An upright holder for the sensor that reads a painting arm's shoulder angle.

- Datum: the shoulder's axis, which is level.
- Sensor: potentiometer, 25 mm round, with an M10 × 0.75 neck 8 mm long and a 5 mm high nut. Its shaft is fixed in the end of the shoulder's pin, which stops 8 mm short of the mounting plane.
- Support: the vertical edge of a 15 mm thick steel platform. Two M5 threads lie in the middle of that edge, 82.5 mm below the axis and 15 mm either side of it.
- The sensor stands in the open, where a hand or a hose may knock it. It must not shift for good.
- Paint mist and solvent. Five a year.

All support comes from below, so this is a cantilever 82.5 high, and knocks decide the material. A 10 N push at the sensor bends a steel plate, 46 wide and 2 thick, by about 0.3 mm. Aluminium would give three times as much. The steel springs back from such a push: it makes at most 35 MPa, in line with the screw holes, where 35 mm of the width is left, and mild steel yields at 235. But a knock above about 66 N leaves it bent, and a hand can knock harder than that. So 2 mm misses the need: the plate must be 3 thick, which holds to about 150 N and still leaves the neck 5 mm for its nut.

The 46 mm width also takes both M5 screws with 8 mm beside each. Their holes are 5.5. The lower edge ends 7 mm below them, so it stays within the platform's 15 mm edge.

At the top a 10.2 hole takes the sensor's neck, and 2 mm of plate leaves enough thread for its nut. The plate stays flat, because edge and sensor face share one plane. It is laser cut, tumbled to take off the sharp edges, and painted against the booth's air.

The part in FreeCAD (millimetres):

```python
"""Shoulder pot bracket, lying flat: z is the shoulder's axis, x points down, and the face on z = 0 bears on the platform's edge."""

import FreeCAD as App
import Part
from FreeCAD import Vector

SHOULDER_Z = 960
PLATFORM_Z = 870
PLATFORM_T = 15
POT_PLATE_SCREWS = (-15, 15)
STRIP_T = 2


def round_holes(shape, points, d):
    """Plain holes through the strip."""
    holes = [Part.makeCylinder(d / 2, STRIP_T + 2, Vector(x, y, -1)) for x, y in points]
    return shape.cut(holes)


POT_PLATE_DROP = SHOULDER_Z - PLATFORM_Z - PLATFORM_T / 2
screws = [(POT_PLATE_DROP, x) for x in POT_PLATE_SCREWS]
screw_hole = 5.5
width = 46

xs = [0] + [x for x, y in screws]
x0, x1 = min(min(xs) - 7, -11), max(max(xs) + 7, 11)
strip = Part.makeBox(x1 - x0, width, STRIP_T, Vector(x0, -width / 2, 0))
strip = strip.makeFillet(5, [e for e in strip.Edges if e.BoundBox.ZLength > STRIP_T / 2])
strip = round_holes(strip, [(0, 0)], 10.2)
strip = round_holes(strip, screws, screw_hole)

result = strip
Part.show(result)
```
